- Gas-tight housing on the front of an SF6 tank, in which a hand-driven crank swings.
- Datum: the shaft's axis, in the middle plane of the tank opening. The 20 mm shaft runs left to right, 90 mm out from the tank face.
- Tank opening: 44 wide x 110 high, centred 10 mm below the shaft.
- Crank and pins fill 8 mm left to 16 mm right, and reach 120 mm from the tank.
- Left side: a blind bearing with a spigot 20.3 mm in diameter, 14 mm long.
- Right side: a seal housing whose flat flange spans 35 to 127 mm from the tank and 47 mm above and below the shaft.
- Some hoods also carry two 6 mm pins on the right, 57 and 82 mm below the shaft.
- A flat cap closes the outer end.
- Gas at 0.8 bar when hot, 1.5 bar at relief. Outdoor cabinet.
- 600 a year, three per tank.

Box section of 60 x 165 mm is not a stock size, and 600 hoods a year would use only 80 m of it. The hood is therefore folded from 4 mm stainless 304 sheet as two channels, 133 mm long, which are TIG-welded through the full wall along the middle of the top and of the bottom. None of its long corners then has to be welded, and the side walls have no seam under the flange or the bearing.

The length carries the seal flange, which ends at 127 mm, and leaves 13 mm in front of the crank. The section stands 57.5 mm above the shaft and 107.5 mm below it. The whole flange therefore lies on flat metal, clear of the 7 mm corners, and the pins have room underneath. Inside, 52 mm of width leaves about 8 mm between the bearing's spigot and the crank's pin, and 10 mm on the other side.

One 20.5 mm hole is drilled through both walls, so the bearing lines up with the shaft's entry.

Gas bends the tall walls most: 0.08 × 157² / (2 × 4²) = 62 MPa when hot, and 116 MPa at relief pressure, away from the shaft hole.

The part in build123d (millimetres):

```python
"""Shaft hood. Folded box on the tank's face, in which a pole's crank swings.
The origin is in that face, at the middle of the box, 25 mm below the shaft's axis; y runs into the tank and z up."""

from build123d import *

TANK_Y = 370
HOOD_W, HOOD_H, HOOD_D, HOOD_Z, HOOD_WALL, HOOD_CAP = 60, 165, 141, 927, 4, 8
HOOD_CORNER = 7
SHAFT_D = 20
SHAFT_Y = -460
SHAFT_Z = 952
CUT = Mode.SUBTRACT
ACROSS = {"x": (Plane.YZ, 1), "y": (Plane.XZ, -1), "z": (Plane.XY, 1)}


def slab(sketch, axis, span, mode=Mode.ADD):
    """A sketch extruded along an axis over a span. It is drawn in (y, z), (x, z) or (x, y)."""
    plane, sign = ACROSS[axis]
    extrude(plane.offset(sign * min(span)) * sketch, abs(span[1] - span[0]), dir=plane.z_dir * sign, mode=mode)


def boss(d, axis, span, centres=((0, 0),), mode=Mode.ADD):
    with BuildSketch() as circles:
        with Locations(*centres):
            Circle(d / 2)
    slab(circles.sketch, axis, span, mode)


def drill(d, axis, span, centres=((0, 0),)):
    boss(d, axis, span, centres, CUT)


def oblong(w, h, centres=((0, 0),), r=0):
    """Rectangles with corner radius r; at half the width they are slots."""
    with BuildSketch() as shapes:
        with Locations(*centres):
            if 2 * r == min(w, h):
                SlotOverall(max(w, h), min(w, h), rotation=90 * (h > w))
            elif r:
                RectangleRounded(w, h, r)
            else:
                Rectangle(w, h)
    return shapes.sketch


span, shaft = (HOOD_CAP - HOOD_D, 0), [(SHAFT_Y + TANK_Y, SHAFT_Z - HOOD_Z)]
with BuildPart() as hood:
    slab(oblong(HOOD_W, HOOD_H, r=HOOD_CORNER), "y", span)
    slab(oblong(HOOD_W - 2 * HOOD_WALL, HOOD_H - 2 * HOOD_WALL, r=HOOD_CORNER - HOOD_WALL), "y", span, CUT)
    drill(SHAFT_D + 0.5, "x", (-HOOD_W / 2, HOOD_W / 2), shaft)

result = hood.part
```
